Three shafts run one inside another through a robot's forearm. This is the outermost, which carries the roll drive from a gear at the elbow to a reducer at the wrist. Lengths start at its elbow end.

The gear's hub, bore 50, covers 0 to 28 and drives through a low key, 10 by 25, sunk 3 mm. A ball bearing, bore 50, follows from 28 to 44. Two hardened sleeves for shaft seals, 50 by 55 by 20 long, sit at 44 to 64 and 712 to 732. The reducer's hollow input has an internal involute spline for a 50 mm shaft, module 1, pressure angle 20 degrees, between 742 and 762; the tube must slide into it.

Inside turns a shaft 38 mm across. The forearm's openings are 62 mm. Peak torque is 61 N m at 2,230 rpm. Grease at both ends, dry between. One per robot, 2,000 a year.

I start from drawn C45 tube, since most of the 761 mm length needs no machining. The bore is 42 mm, which leaves 2 mm round the inner shaft, and the outside is 54 mm, which leaves 4 mm in the forearm's openings.

Both ends are turned and ground to 50 mm for gear, bearing and sleeves. The step up to 54 mm gives each seal sleeve a shoulder, at 64 and at 712. The seals run on the bought sleeves, so the tube itself stays soft.

The spline has 48 teeth, 16 mm long, and centres on its ground tips. The hob runs out in a neck of 45.4 mm. There 61 N m gives 16 × 61,000 × 45.4 / (π × (45.4⁴ - 42⁴)) = 12 MPa. The key seat leaves about 1 mm over the bore, the weakest place, with 61,000 / (2 × 1,660 × 1) = 18 MPa; that is why the key is the low form.

Between its supports the tube would whirl at about 16,000 rpm, far above 2,230.

The model, in build123d:

```python
"""Outer drive tube."""

import math
from collections import namedtuple
from build123d import *

Key = namedtuple("Key", "width length sunk proud")
Bearing = namedtuple("Bearing", "name bore outside width grams")
Reducer = namedtuple("Reducer", "length carrier body flange flange_from seat bore pilot crank_circle sun ratio kg")
WAYS = {"+X": (1, 0, 0), "-X": (-1, 0, 0), "+Y": (0, 1, 0), "-Y": (0, -1, 0), "+Z": (0, 0, 1), "-Z": (0, 0, -1)}
HERE = Location()


def facing(way, x=0, y=0, z=0):
    """A place whose own z axis points that way."""
    return Plane((x, y, z), x_dir=WAYS["+Y" if "X" in way else "+X"], z_dir=WAYS[way]).location


def up(z):
    return Pos(0, 0, z)


def turn(angle):
    return Rot(0, 0, angle)


def polar(r, angle):
    return r * math.cos(math.radians(angle)), r * math.sin(math.radians(angle))


def box(x0, x1, y0, y1, r=0):
    return [(x0, y0, r), (x1, y0, r), (x1, y1, r), (x0, y1, r)]


FOREARM = 1280
PRESS, LIGHT_PRESS, SLIP = 0.02, 0.012, 0.04  # on the diameter
LEAD = 0.5
KEY, TUBE_KEY = Key(6, 18, 3.5, 2.5), Key(10, 25, 3, 3)  # DIN 6885-1 and DIN 6885-3
SPLINE_MODULE, SPLINE_LENGTH, SPLINE_NECK = 1, 16, 13  # involute, centred on the ground tips; the hob runs out in the neck
B6010 = Bearing("deep groove ball bearing 6010 C3, 50x80x16", 50, 80, 16, 260)
B6909 = Bearing("deep groove ball bearing 6909-2RS C4, 45x68x12", 45, 68, 12, 130)
B6804 = Bearing("deep groove ball bearing 6804-2RS C4, 20x32x7", 20, 32, 7, 18)
TUBE_SEAL = (55, 72, 8)
SEAL_SLEEVE = (B6010.bore, TUBE_SEAL[0], 20)
WRIST_REDUCER = Reducer(62, 140, 164, 200, 27, 45, 50, 80, 0, 50, 89, 9.5)
MODULE = 2.5
CROSS_TEETH = 31
CROSS_X = -2 * MODULE * CROSS_TEETH  # where the wrist's shafts turn the corner
WRIST_SEAT = CROSS_X - 125
J4_X = FOREARM + WRIST_SEAT - WRIST_REDUCER.seat
J4_WHEEL_X = 174
TUBE_BEARING_X = 215
SHAFT = 20
TIP_SEAT = B6804.outside - LIGHT_PRESS
OUTER_FROM, OUTER_TO = J4_WHEEL_X + B6909.width + 1, J4_X - 7
OUTER_SPLINE = 50


def outline(corners):
    """A face through corners (x, y) or (x, y, radius)."""
    points, ends = [Vector(c[0], c[1]) for c in corners], []
    for k, corner in enumerate(corners):
        p, r = points[k], corner[2] if len(corner) > 2 else 0
        a, b = (points[k - 1] - p).normalized(), (points[(k + 1) % len(points)] - p).normalized()
        half = math.radians(a.get_angle(b)) / 2
        ends.append((p + a * (r / math.tan(half)), p + (a + b).normalized() * (r / math.sin(half) - r), p + b * (r / math.tan(half))) if r else (p,))
    rim = []
    for end, following in zip(ends, ends[1:] + ends[:1]):
        rim += [Edge.make_three_point_arc(*end)] if len(end) > 1 else []
        rim.append(Edge.make_line(end[-1], following[0]))
    return Face(Wire(rim))


def turned(profile, place=HERE, mode=Mode.ADD):
    """Revolves corners (radius, z) about the place's z axis."""
    revolve(place * (Plane.XZ * outline(profile)), place.z_axis, mode=mode)


def slab(corners, z0, z1, place=HERE, taper=0, mode=Mode.ADD):
    """Extrudes an outline from z0 to z1 of the place."""
    sketch = outline(corners) if isinstance(corners, list) else corners
    extrude(place * up(z0) * sketch, abs(z1 - z0), place.z_axis.direction * (1 if z1 > z0 else -1), taper=taper, mode=mode)


def key_for(d):
    return KEY if d <= SHAFT else TUBE_KEY


def key_at(d, z):
    """The floor of a key's seat in a shaft."""
    return facing("+X", d / 2 - key_for(d).sunk, 0, z) * turn(90)


def oblong(length, width):
    with BuildSketch(mode=Mode.PRIVATE) as sketch:
        SlotOverall(length, width)
    return sketch.sketch


def key_seat(d, *heights):
    key = key_for(d)
    for z in heights:
        slab(oblong(key.length, key.width), 0, 2 * key.sunk, key_at(d, z), mode=Mode.SUBTRACT)


BACKLASH = 0.15


def base_radius(module, count):
    return module * count / 2 * math.cos(math.radians(20))


def flank(module, count, r):
    """The angle by which an involute of 20 degrees has turned from the pitch circle to the radius r."""
    pressure = [math.acos(min(1, base_radius(module, count) / radius)) for radius in (r, module * count / 2)]
    return math.degrees(math.tan(pressure[0]) - pressure[0] - math.tan(pressure[1]) + pressure[1])


def cut_teeth(module, count, z0, z1):
    """Involute gaps; a tooth stands on the x axis."""
    pitch = module * count / 2
    root, tip = pitch - 1.25 * module, pitch + module + 0.2
    start = max(base_radius(module, count), root)
    half = lambda r: math.degrees((math.pi * module / 2 + BACKLASH) / (2 * pitch)) + flank(module, count, r)
    flanks = [Edge.make_three_point_arc(*(polar(r, side * half(r)) for r in (start, pitch, tip))) for side in (1, -1)]
    floor = [polar(r, side * half(start)) for r, side in ((start, 1), (root, 1), (root, -1), (start, -1))]
    lines = [(a, b) for a, b in zip(floor, floor[1:]) if a != b] + [(polar(tip, side * half(tip)), (tip + 1, 0)) for side in (1, -1)]
    gap = Face(Wire(flanks + [Edge.make_line(a, b) for a, b in lines]))
    extrude([up(z0) * turn(360 * (k + 0.5) / count) * gap for k in range(count)], z1 - z0, (0, 0, 1), mode=Mode.SUBTRACT)


def spline_teeth(d):
    return round(d / SPLINE_MODULE) - 2


def length_of(profile):
    return max(corner[1] for corner in profile)


def stepped(steps, bore_d=0, start=0):
    """A shaft of steps (diameter, end), chamfered at both ends."""
    (first, _), (last, end) = steps[0], steps[-1]
    corners = [corner for (d, z), (following, _) in zip(steps, steps[1:]) for corner in ((d / 2, z), (following / 2, z))]
    return [(bore_d / 2, start), (first / 2 - LEAD, start), (first / 2, start + LEAD), *corners, (last / 2, end - LEAD), (last / 2 - LEAD, end), (bore_d / 2, end)]


def tip_seat(bore_d, z, way):
    """The corners of the bearing's seat in a tube's tip at z, from its mouth inward."""
    return [(TIP_SEAT / 2 + 0.3, z), (TIP_SEAT / 2, z + way * 0.3), (TIP_SEAT / 2, z + way * B6804.width), (bore_d / 2, z + way * B6804.width)]


DriveShaft = namedtuple("DriveShaft", "d bore steps key spline grooves seat", defaults=[False])  # key, spline: (diameter, z); grooves: (diameter, from, to)
SPLINE_END, NECK_UNDER = SPLINE_LENGTH + SPLINE_NECK, 4.6 * SPLINE_MODULE
OUTER_LONG = OUTER_TO - OUTER_FROM
SLEEVES_X = (TUBE_BEARING_X + B6010.width, OUTER_TO - SPLINE_END - SEAL_SLEEVE[2])
OUTER_SHAFT = DriveShaft(54, 42, [(B6010.bore + PRESS, SLEEVES_X[0] + SEAL_SLEEVE[2] - OUTER_FROM), (54, SLEEVES_X[1] - OUTER_FROM),
    (B6010.bore + PRESS, OUTER_LONG - SPLINE_LENGTH - SPLINE_NECK / 2), (OUTER_SPLINE - SLIP, OUTER_LONG)], (B6010.bore, (TUBE_BEARING_X - OUTER_FROM) / 2),
    (OUTER_SPLINE, OUTER_LONG - SPLINE_LENGTH), [(OUTER_SPLINE - NECK_UNDER, OUTER_LONG - SPLINE_END, OUTER_LONG - SPLINE_LENGTH)])


def drive_shaft_profile(shaft):
    corners = stepped(shaft.steps, shaft.bore)
    return corners[:-1] + tip_seat(shaft.bore, length_of(corners), -1) if shaft.seat else corners


shaft = OUTER_SHAFT

d, start = shaft.spline
with BuildPart() as part:
    turned(drive_shaft_profile(shaft), turn(180))
    for floor, z0, z1 in shaft.grooves:
        turned(box(floor / 2, shaft.d, z0, z1), mode=Mode.SUBTRACT)
    cut_teeth(SPLINE_MODULE, spline_teeth(d), start, start + SPLINE_LENGTH)
    key_seat(*shaft.key)

result = part.part
```
